Between the end wheels of a robot's rubber track, rollers press the lower run on the floor and keep it from wandering sideways.

Datum: roller axis and the track's middle plane.

- The track's inner face is flat rubber, 40 mm below the axis. Along its middle runs a steel chain 26 mm wide, whose links stand 12 mm up from the rubber.
- A fixed 12 mm axle spans two plates, whose inner faces are 80 mm to each side.
- Bearings: two of 12 × 32 × 10, with their outer faces 70 mm from the middle. Between each bearing's inner ring and its plate, a spacer 9.8 mm long sits on the axle, with 0.2 mm of play.
- A frame tube comes within 55 mm of the axis.
- Load: 0.7 kN when one roller bears a whole side on a sill; 540 N sideways in a turn.
- About 230 rpm, on wet floors with dilute peroxide.
- 180 a year.

The rubber must carry the load while the steel links pass freely, so the roller has two treads with a groove between them. Each tread is 80 mm across and 40 mm wide. The groove is 28 mm wide, 1 mm more than the chain on each side, so its flanks guide the track. Its 52 mm floor lies 14 mm below the treads and clears the 12 mm links by 2 mm.

I turn it from acetal rod: it doesn't rust, is light, and needs no coating. Both treads are cut in one chucking, so they run true to each other.

Each bearing is pressed into a 31.9 mm seat, 10 mm deep, against a shoulder. The 0.1 mm interference suits plastic. The 25 mm bore between the seats clears the axle. Beyond the treads the ends narrow to 48 mm, which leaves 8 mm of wall round each bearing.

The part in CadQuery (millimetres):

```python
"""Road roller. Twin treads that straddle the track's chain; a 6201 bearing is pressed into each end, between a shoulder and a spacer."""

import cadquery as cq

LEAD = 0.5  # lead-in chamfer
PLASTIC_PRESS = 0.1
ROLLER_BEARING = (12, 32, 10)
ROLLER_D = 80
ROLLER_TREAD = (14, 54)
ROLLER_END = 70
ROLLER_WAIST = 52

seat, floor = (ROLLER_BEARING[1] - PLASTIC_PRESS) / 2, ROLLER_END - ROLLER_BEARING[2]
near, far = ROLLER_TREAD
half = [(ROLLER_WAIST / 2, near), (ROLLER_D / 2, near),
        (ROLLER_D / 2, far - 2), (ROLLER_D / 2 - 2, far), (24, far),
        (24, ROLLER_END - 1), (24 - 1, ROLLER_END),
        (seat + LEAD, ROLLER_END), (seat, ROLLER_END - LEAD), (seat, floor), (12.5, floor)]
roller = (
    cq.Workplane("XZ")
    .polyline(half + [(r, -z) for r, z in half[::-1]])
    .close()
    .revolve(360, (0, 0), (0, 1))
)

result = roller
```
